This piece hangs under the tail of a hoist's boom and carries the pivot bolt. The bolt is 20 mm thick, and the boom's flat underside, 70 mm wide, lies 34 mm above its axis. It turns in a U bracket with 72 mm between the cheeks and a floor 51 mm below the axis, from 48° down to 53° up. With the boom lowest the bolt pushes the piece with 63 kN toward the hook and 35 kN away from the boom; with the boom level, 43 kN straight away from it. An 8 mm bar under the boom butts against its front. We build 4,000 hoists a year.

A short piece of 70 x 70 x 8 mm square tube gives two bolt walls already joined front and rear, and matches the boom's width for welding. It leaves 1 mm on each side in the bracket.

The total of 72 kN puts 36 kN on each wall: 36,000 / (20 x 8) = 225 MPa of bearing, within S355. The front wall passes the forward push to the bar's end as well as to the welds under the boom.

The tube is 63 mm long and ends 29 mm below the bolt. Its lower corners then sweep 45.5 mm and clear the bracket's floor by 5.5 mm. Just under 19 mm of steel remain below the 20.5 mm hole. It is sawn square and drilled across.

CAD program (OpenSCAD, mm):

```openscad
// Boom heel.

$fn = 96;

TUBE = 70;     // square tube to EN 10210
CORNER = 1.5;  // its outer corner radius in walls
PIVOT_HOLE = 20.5;
BOOM_UP = 69;
HEEL_L = 63;
HEEL_WALL = 8;

HEEL_TOP = BOOM_UP - TUBE / 2;

eps = 0.01;

module square_bar(size, radius, start, end) {
    translate([0, 0, start])
        linear_extrude(height = end - start)
            offset(r = radius)
                square(size - 2 * radius, center = true);
}

module square_tube(size, wall, start, end) {
    difference() {
        square_bar(size, CORNER * wall, start, end);
        square_bar(size - 2 * wall, (CORNER - 1) * wall, start - eps, end + eps);
    }
}

module pivot() {
    rotate([90, 0, 0])
        cylinder(d = PIVOT_HOLE, h = 2 * TUBE, center = true);
}

module heel() {
    difference() {
        square_tube(TUBE, HEEL_WALL, HEEL_TOP - HEEL_L, HEEL_TOP);
        pivot();
    }
}

heel();
```
